Input shaft for a right-angle gearbox, driven straight by a flanged motor. Lengths count from the motor's flange face.

- Motor shaft: 14 mm in diameter, 30 long, with a 5 mm key that ends 23 mm in. There is no room for a coupling.
- It drives a bronze wheel of 28 teeth, normal module 2, cut for a right-hand four-start worm with a 19° lead angle and 28.6 mm tip diameter. The wheel's centre is 94 mm in and 42 mm to the side.
- Bearings: 25 x 47 x 12 from 20 to 32 mm; 12 x 24 x 6 from 213 to 219 mm. A seal of 25 mm bore lies in front of the first.
- The shaft goes in from the motor's side when the wheel is already in place.
- 5 Nm at 1,460 rpm, 10 Nm when braking. 120 a year.

With no room for a coupling, the motor's shaft plugs into the worm itself. The socket is ground to 14.03. Its keyway is 20 long and ends in an undercut, where the broaching tool can run out. At the ring groove the wall over the keyway is still 2.65 mm in the middle, and 2.3 mm at the keyway's corners.

The thread is 40 long, centred on the wheel, with a lead of 26.6 mm. Behind it the shaft is 19 thick, less than the thread's root of 19.6, so it slides past the wheel's teeth and the worm then screws itself into mesh. A relief of the same 19 mm in front lets the threading tool run out.

A shoulder and a retaining ring hold the first bearing, which fixes the worm lengthwise. The plain 12 mm seat leaves the tail bearing free to be fitted from the far end.

Sliding on bronze calls for a hard, smooth flank: 16MnCr5, turned, case hardened and polished.

The model, in CadQuery:

```python
"""Worm. z = 0 is its motor end, 5 mm in from the motor's flange face; z runs away from the motor."""

from math import cos, hypot, pi, radians, sin, tan
import cadquery as cq

SEAT = 0.01
KEY_PLAY = 0.3  # over the key, in the hub


def polar(r, angle):
    return (r * cos(radians(angle)), r * sin(radians(angle)))


SPUR_M = 2
PINION_Z = 24
GEAR_Z = 42
WORM_M = 2
WORM_STARTS = 4
LEAD_ANGLE = 19
WORM_LEAD = pi * WORM_M * WORM_STARTS / cos(radians(LEAD_ANGLE))
WORM_D, WORM_ROOT, WORM_GROOVE, WORM_FLANK, WORM_L = 28.6, 19.6, 1.8, 21, 40
COUNTER_Y = -SPUR_M * (PINION_Z + GEAR_Z) / 2
WORM_Y = -155
MOTOR_SHAFT_D = 14
MOTOR_KEY_W, MOTOR_KEY_H, MOTOR_KEY_DEPTH = 5, 5, 3  # DIN 6885 A; depth of the seat in the shaft
WORM_KEYWAY_L = 20
WORM_AT = COUNTER_Y - WORM_L / 2 - WORM_Y
EDGE = 0.5
OUTSIDE = [(25 + SEAT, 27), (WORM_D, 82), (19, 99), (12 + SEAT, 6)]
BORE = [(MOTOR_SHAFT_D + 0.03, WORM_KEYWAY_L + 8), (MOTOR_SHAFT_D - 0.2, 8), (0, 178)]
GROOVES = [(13.7, 1.3, 23.9), (WORM_AT - 28, 28, 19)]
BORE_GROOVES = [(WORM_KEYWAY_L, 8, 19.5)]


def contour(steps, edge, side=1):
    """(radius, z) along the steps, with each corner that stands out chamfered; side is -1 in a bore."""
    points, z = [], 0
    for k, (d, length) in enumerate(steps):
        ends = []
        for other in (k - 1, k + 1):
            drop = side * (d - steps[other][0]) / 2 if 0 <= other < len(steps) else edge
            ends.append(0 if not d else max(drop, 0) if drop < edge + 0.3 else edge)
        points += [(d / 2 - side * ends[0], z), (d / 2, z + ends[0]), (d / 2, z + length - ends[1]), (d / 2 - side * ends[1], z + length)]
        z += length
    return [p for p, q in zip(points, [(-1, -1), *points]) if hypot(p[0] - q[0], p[1] - q[1]) > 1e-6]


def worm_outline():
    """The cross-section of a straight-flanked worm, the first groove on +x."""
    radii = [(WORM_ROOT + (WORM_D - WORM_ROOT) * k / 4) / 2 for k in range(5)]
    flank = [(r, 360 * (WORM_GROOVE / 2 + (r - radii[0]) * tan(radians(WORM_FLANK))) / WORM_LEAD) for r in radii]
    tip, step = flank[-1][1], 360 / WORM_STARTS
    outline = cq.Workplane("XY", origin=(0, 0, WORM_AT)).moveTo(*polar(WORM_D / 2, -tip))
    for a in (k * step for k in range(WORM_STARTS)):
        down = [polar(r, a - half) for r, half in reversed(flank)]
        up = [polar(r, a + half) for r, half in flank]
        outline = (
            outline.spline(down[1:], includeCurrent=True)
            .threePointArc(polar(WORM_ROOT / 2, a), up[0])
            .spline(up[1:], includeCurrent=True)
            .threePointArc(polar(WORM_D / 2, a + step / 2), polar(WORM_D / 2, a + step - tip))
        )
    return outline.close()


def keyway_top(bore_d):
    return bore_d / 2 - MOTOR_KEY_DEPTH + MOTOR_KEY_H + KEY_PLAY


half_section = contour(OUTSIDE, EDGE) + contour(BORE, EDGE, -1)[::-1]
worm = cq.Workplane("XZ").polyline(half_section).close().revolve(360, (0, 0), (0, 1))
for z, width, d in GROOVES:
    worm = worm.cut(cq.Workplane("XY", origin=(0, 0, z)).circle(d).circle(d / 2).extrude(width))
for z, width, d in BORE_GROOVES:
    worm = worm.cut(cq.Workplane("XY", origin=(0, 0, z)).circle(d / 2).extrude(width))

blank = cq.Workplane("XY", origin=(0, 0, WORM_AT)).circle(WORM_D / 2 + 1).extrude(WORM_L)
thread = worm_outline().twistExtrude(WORM_L, 360 * WORM_L / WORM_LEAD)
keyway = cq.Workplane("XY").box(keyway_top(MOTOR_SHAFT_D), MOTOR_KEY_W, WORM_KEYWAY_L, centered=(False, True, False))

result = worm.cut(blank).union(thread).cut(keyway)
```
